Set into the foam back of a toy quadcopter, this piece closes the electronics from above and clamps the foam to a frame beneath, with no screw visible on top. Taking the middle of the foam recess (50.3 by 22.3 mm) and its floor as datum, the floor is open over 46.7 by 16.7 mm, the foam round about stands 2.9 mm high on the centreline and 1.8 mm at the sides, and the frame offers 3.3 mm sockets at (20.8, 5) and (−20.8, −5), their bottoms 4.4 mm down once the foam is squeezed by the 0.3 mm that clamps it, where 1.4 mm tapping screws come up 5 mm. A push key of 33.2 by 10.6 mm, pressed with 4 N, sits in the middle; its two end hooks, 4 mm wide, reach x ±17.2 with their upper faces 3.7 mm down, and must be held with 0.3 mm of free lift, on 100,000 craft a year.

The cover must press on foam, hide its screws and hold the key. ABS suits a visible moulding with 1 mm walls.

Its skirt is 50 by 22 mm and stands on the recess floor outside the opening. The top is flat over a width of 14.8 mm at 3 mm height and falls to 1.6 mm at the sides, close to the foam's own slope.

Two bosses hang from the roof into the frame's sockets, with 1.1 mm pilots for the screws. They bottom there, so the frame sets how far the foam is squeezed, whatever the screw's torque.

The key's window is 33.6 by 11 mm, 0.2 mm clear on each side, with a small bevel at the top. Under each end an apron 5 mm wide reaches 3.4 mm below the datum. The hooks catch there with the 0.3 mm of lift asked for. The mould parts at the skirt's foot and is gated there, out of sight.

CAD program (CadQuery, mm):

```python
"""Pod cover. The floor of the foam recess is at z = 28, and its middle at x = y = 0."""

import math
import cadquery as cq

DRAFT = 1
WALL = 1
PLAY = 0.2
LEAD_IN = 0.3
ROOT = 0.35
PILOT = 1.1
BOSS_D = 3.1
COVER_SCREWS, COVER_SEAT = [(20.8, 5), (-20.8, -5)], 22.6
COVER, COVER_LOW, COVER_TOP, COVER_FLAT, COVER_EAVES = (50, 22), 28, 31, 14.8, 29.6
KEY = (33.2, 10.6)
KEY_FLOAT = 0.3
HOOK_W = 4
HOOK_TOP = 24.3


def lean(height, draft=DRAFT):
    return abs(height) * math.tan(math.radians(draft))


def grown(size, by):
    return size[0] + 2 * by, size[1] + 2 * by


def turned(profile):
    """A solid of revolution about z from its half section, (radius, z)."""
    return cq.Workplane("XZ").polyline(profile).close().revolve(360, (0, 0), (0, 1))


def pin(d, z0, z1, mouth, draft=DRAFT):
    """A round boss or hole, d across at z0 and narrowing toward z1; mouth: a hole's lead-in, or a boss's foot, at z0."""
    start = [(d / 2 + mouth, z0), (d / 2, z0 + math.copysign(mouth, z1 - z0))]
    return turned([(0, z0), *start, (d / 2 - lean(z1 - z0, draft), z1), (0, z1)])


def slab(size, z0, z1, radius=0.0, draft=DRAFT):
    """A rectangular pad or pocket, of that size at z0 and narrowing toward z1."""
    outline = cq.Sketch().rect(*size)
    if radius:
        outline = outline.vertices().fillet(radius).reset()
    return cq.Workplane("XY", origin=(0, 0, z0)).placeSketch(outline).extrude(z1 - z0, taper=draft)


def cover_shape(inset):
    """The outside of the pod cover, or with an inset the room in it."""
    eaves, flat = COVER[1] / 2, COVER_FLAT / 2
    fall = (COVER_TOP - COVER_EAVES) / (eaves - flat)
    half = [(eaves + 1, COVER_LOW - 1), (eaves + 1, COVER_EAVES - fall - inset), (flat, COVER_TOP - inset)]
    return (
        cq.Workplane("YZ")
        .polyline(half + [(-y, z) for y, z in reversed(half)])
        .close()
        .extrude(COVER[0], both=True)
        .edges("|X and >Z")
        .fillet(2 - inset)
        .intersect(slab(grown(COVER, -inset), COVER_LOW, COVER_TOP + 1, 1.2 - inset * 0.7))
    )


roof = COVER_TOP - WALL
cover = cover_shape(0).cut(cover_shape(WALL))

# The key's hooks catch under an apron at each end of the window
apron = slab((WALL + 0.1, HOOK_W + WALL), roof + 0.2, HOOK_TOP + KEY_FLOAT, draft=0.5)
for side in (-1, 1):
    cover = cover.union(apron.translate((side * (KEY[0] + 2 * PLAY + WALL) / 2, 0, 0)))

# Key window
cover = cover.cut(slab(grown(KEY, PLAY), roof, COVER_TOP, 1, -DRAFT))
cover = cover.cut(slab(grown(KEY, PLAY), COVER_TOP - PLAY, COVER_TOP, 1, -45))

boss = pin(BOSS_D, roof, COVER_SEAT + WALL, ROOT)
pilot = pin(PILOT, COVER_SEAT + WALL, roof - 0.3, LEAD_IN, draft=0)
for x, y in COVER_SCREWS:
    cover = cover.union(boss.translate((x, y, 0))).cut(pilot.translate((x, y, 0)))

result = cover
```
